- Job: one of two cross plates that carry the pin on which a coil cart's caster beam rocks.
- Datum: the pin's axis. The pin is 70 mm in diameter and runs along the travel; the two plates' facing sides are 221.5 apart.
- Deck underside: 106 above the pin, welded to the plate.
- Frame beams: inner webs 540 to each side, undersides 62 below the pin.
- A keeper for the pin is held by two M10 screws, 40 to each side and 48 above.
- A 25 mm conduit passes 510 to the left, 56 above.
- The casters' flanges, from 300 outward, rise to 73 below the pin.
- Load: the pin pushes up with 75 kN. The casters trail by 120, so one plate can take nearly all of it.
- Indoors, dusty, sometimes damp.
- 80 a year.

The plate is a beam 1080 long with 75 kN in its middle: 75 × 1.08/4 = 20 kNm. I cut it from 20 mm S355 by laser.

Its depth is 168 at the ends, from the deck to the beams' undersides. In the middle a belly reaches 20 lower, where bending peaks and the pin hole takes metal away. There the plate alone sees about 200 MPa, and the deck welded along its top helps. The belly is full depth to 120 each side and has run out by 250, before the casters' flanges begin.

The pin hole is bored in line with the other plate's after welding, because welding would pull two finished holes out of line. A 1 mm chamfer leads the pin in. Pin pressure is 75,000/(70 × 20) = 54 MPa.

The two M10 holes are tapped through, and a 26 mm hole passes the conduit. Both plates are alike. Paint follows welding.

The part in CadQuery (millimetres):

```python
"""Pivot plate. One of two cross plates that carry the pin of the levelling beam; the origin is on the pin."""

import cadquery as cq

DECK_Z = 540
PLATE = 12
LEDGE_Z = 372
UNDER_Z = DECK_Z - PLATE
BEAM_X = 540
BEAM_Z = LEDGE_Z - PLATE
CONDUIT_HOLE = 26
CONDUIT_X = 510
CONDUIT_Z = 478
PIVOT_Z = 422
PIN_D = 70
PIVOT_T, PIVOT_BELLY, PIVOT_BELLY_X = 20, 20, (120, 250)
KEEPER_SCREWS = [(-40, 48), (40, 48)]
LEAD_IN = 1

top, foot = UNDER_Z - PIVOT_Z, BEAM_Z - PIVOT_Z
plate = (
    cq.Workplane("XY")
    .polyline([(0, top), (BEAM_X, top), (BEAM_X, foot), (PIVOT_BELLY_X[1], foot), (PIVOT_BELLY_X[0], foot - PIVOT_BELLY), (0, foot - PIVOT_BELLY)])
    .mirrorY()
    .extrude(PIVOT_T)
    .faces(">Z").workplane(origin=(0, 0, 0))
    .pushPoints([(-CONDUIT_X, CONDUIT_Z - PIVOT_Z)])
    .hole(CONDUIT_HOLE)
    .faces(">Z").workplane(origin=(0, 0, 0))
    .cskHole(PIN_D, PIN_D + 2 * LEAD_IN, 90)
    .faces(">Z").workplane(origin=(0, 0, 0))
    .pushPoints(KEEPER_SCREWS)
    .hole(10)
)

result = plate
```
